One washer is to serve all the shaft ends of a tracked mower:

- four track-drive ends: 28 mm bore, sleeve 45 or 48 mm outside, M10 bolt;
- two blade spindles: 25 mm bore, pulley hub 50 mm, M10 bolt;
- one engine shaft: 25.4 mm bore, 7/16 inch bolt (11.1 mm). Here it lies in a recess 50 mm wide and 12 mm deep, and the bolt's head, 7.1 mm high, may stand out by 0.5 mm at most;
- two swing-arm pivots: it keeps a 30 mm hub on a 16 mm journal, M10.

On the drive, spindle and engine ends the shaft does not stand out of its sleeve or hub, so the washer has to bridge the bore. Clamp force is 10 kN. Wet grass and dust. 2700 a year.

The largest bore, 28 mm, sets the least diameter, and the 50 mm recess the greatest. At 40 mm the washer has a 6 mm ledge round the 28 mm bore and 5 mm of air in the recess. It also covers the swing arm's 30 mm hub.

The hole is 11.5 mm, for the 7/16 inch bolt. M10 bolts sit in it with some play, which does no harm because the washer centres nothing.

Thickness is squeezed from both sides. The recess leaves 12 − 7.1 = 4.9 mm, so at 5 mm the head stands out by 0.1 mm, which is allowed. Under 10 kN, with about 10 mm between the head's pressure and the ledge, the ring carries 10 000 × 10 / 2π = 16 N m on a modulus of 59 mm³: 270 MPa. That is close to yield for drawn bar, so the clamp force must not be exceeded.

Free-cutting steel bar suits a plain turned ring in these numbers. The outer edges are broken by 0.5 mm, and it is zinc plated.

The part in CadQuery (millimetres):

```python
"""End washer."""

import cadquery as cq

LEAD_IN = 0.5
END_WASHER = (40, 11.5, 5)


def sleeve(outside, bore, length, edge=LEAD_IN):
    """A turned ring on z = 0 with broken outer edges."""
    return (
        cq.Workplane("XY")
        .circle(outside / 2)
        .circle(bore / 2)
        .extrude(length)
        .edges(cq.selectors.RadiusNthSelector(-1))
        .chamfer(edge)
    )


result = sleeve(*END_WASHER)
```
